When a fault trips an 800 A or 1200 A breaker, a latched lever lets go of the toggle that holds the contacts shut. Design that lever. Its datum is its 6 mm pivot pin, latched, with x toward the load end and z toward the operator.

The toggle hangs on a 6 mm pin at x 27, z 15, between two links 3.24 mm apart. With the contacts shut it pushes there with up to about 1200 N along z and 500 N along x. The latch holds the lever's tip down at z 10.5, from x 63 outward. Released, the lever swings up 16° and must stop against a fixed 6 mm pin at x 3.75, z 16.5.

To reset, a 6 mm pin on the handle yoke moves on a 45.75 mm radius about x 27, z -10.5. It stands at x -12, z 13.4 after a trip, where the lever should hold it, and at x -5.1, z 22.1 with the handle off. Two degrees more must press the tip clear below the latch. Annual quantity is 8,000.

I blank this lever from C45 steel 3.04 mm thick, which leaves 0.1 mm to the link on each side. It is hardened to 50 HRC because its tip slides under load at every trip.

The toggle acts close to the pivot and the latch far out, so the latch has to hold only (1200 × 27 - 500 × 15) / 64 = 389 N. The tip ends at x 64.5 and overlaps the latch by 1.5 mm. That gives 389 / (1.5 × 3.04) = 85 MPa on the land, which is ground flat after hardening.

A slanted horn stands on the line side of the fixed pin. The reset pin rests against it after a trip, which keeps the handle midway, and rides up it during reset. The last 2° of handle travel turns the lever about 1.7° past its latched place, or 2 mm at the tip, so the latch can drop over.

The back is shaped to meet the fixed pin after 16°. Both pin holes are 6.1 mm, for running fits.

The part in FreeCAD (millimetres):

```python
"""Large cradle. Latched, it holds the upper end of the toggle; let go, it swings up until its back meets the stop pin. The land on its tip is ground.
The reset pin rides up its slanted horn, which holds a tripped handle midway, and past off presses the tip well under the latch."""

import FreeCAD as App
import Part
from FreeCAD import Vector
from math import atan2, cos, degrees, dist, radians, sin, tan

HANDLE_PIVOT = (0, 15)
CRADLE_PIVOT = (-18, 22)
LINK_PIVOT = (0, 32)
STOP_PIN = (-15.5, 33)
CRADLE_TIP = (25, 29)
RESET_RADIUS = 30.5
LATCH_LAND = 3
RESET_ANGLE = -58.5
CRADLE_TURN = 16
TRIPPED = 0
OFF_REST = 14
PLAY = 0.1


def polar(origin, length, angle):
    """The point at this distance from origin, leaning from upright toward the load end."""
    return origin[0] + length * sin(radians(angle)), origin[1] + length * cos(radians(angle))


def lean(origin, point):
    return degrees(atan2(point[0] - origin[0], point[1] - origin[1]))


def swung(point, origin, angle):
    return polar(origin, dist(origin, point), lean(origin, point) + angle)


def reset_pin_at(handle):
    return polar(HANDLE_PIVOT, RESET_RADIUS, RESET_ANGLE + handle)


HORN_LEAN = lean(swung(reset_pin_at(TRIPPED), CRADLE_PIVOT, CRADLE_TURN), reset_pin_at(OFF_REST))

k = 1.5
link = 3.04
pin = 6


def scaled(origin, *points):
    return [((x - origin[0]) * k, (z - origin[1]) * k) for x, z in points]


def outline(points, radius, sharp=()):
    """A polygon in XZ whose corners are rounded, but for those in sharp."""
    corners = []
    for before, point, after in zip(points[-1:] + points[:-1], points, points[1:] + points[:1]):
        p = Vector(point[0], 0, point[1])
        if point in sharp:
            corners.append((p, None, p))
            continue
        a = (Vector(before[0], 0, before[1]) - p).normalize()
        b = (Vector(after[0], 0, after[1]) - p).normalize()
        half = a.getAngle(b) / 2
        reach = radius / tan(half)
        middle = p + (a + b).normalize() * (radius / sin(half) - radius)
        corners.append((p + a * reach, middle, p + b * reach))

    edges = []
    for (start, middle, end), following in zip(corners, corners[1:] + corners[:1]):
        if middle is not None:
            edges.append(Part.Arc(start, middle, end).toShape())
        edges.append(Part.LineSegment(end, following[0]).toShape())
    return Part.Face(Part.Wire(edges))


def cross_holes(shape, points, diameter, length):
    """Holes along Y through (x, z)."""
    for x, z in points:
        shape = shape.cut(Part.makeCylinder(diameter / 2, length, Vector(x, -length / 2, z), Vector(0, 1, 0)))
    return shape


stock = 0

(tip_x, tip_z), slope = CRADLE_TIP, lean(CRADLE_PIVOT, STOP_PIN) + CRADLE_TURN
horn, throat = polar(reset_pin_at(OFF_REST), pin / 2 / k, HORN_LEAN + 90), STOP_PIN[0] - pin / 2 / k - 0.6
seat = polar(swung(STOP_PIN, CRADLE_PIVOT, CRADLE_TURN), pin / 2 / k, slope + 90)
land = scaled(CRADLE_PIVOT, (tip_x + stock / k / 3, tip_z + stock / k), (tip_x - LATCH_LAND, tip_z + stock / k))
back = [(20, 28), (1.5, 37.2), (-3, 36.5), polar(seat, 2.5, slope), polar(seat, -2, slope)]
neck = [(throat, 27.5), (throat, 34.4), (-15.3, 36.8), (-15.3, 39), polar(horn, 3.4, HORN_LEAN), polar(horn, -10, HORN_LEAN)]
belly = [(-22.8, 19.8), (-20, 17.2), (-16, 17.2), (0.5, 27), (22.5, 24.8), (tip_x - 0.7, tip_z - 2)]

profile = outline(land + scaled(CRADLE_PIVOT, *back, *neck, *belly), link / 2, land)
cradle = profile.translated(Vector(0, -link / 2, 0)).extrude(Vector(0, link, 0))
cradle = cross_holes(cradle, scaled(CRADLE_PIVOT, CRADLE_PIVOT, LINK_PIVOT), pin + PLAY, link)

result = cradle
Part.show(result)
```
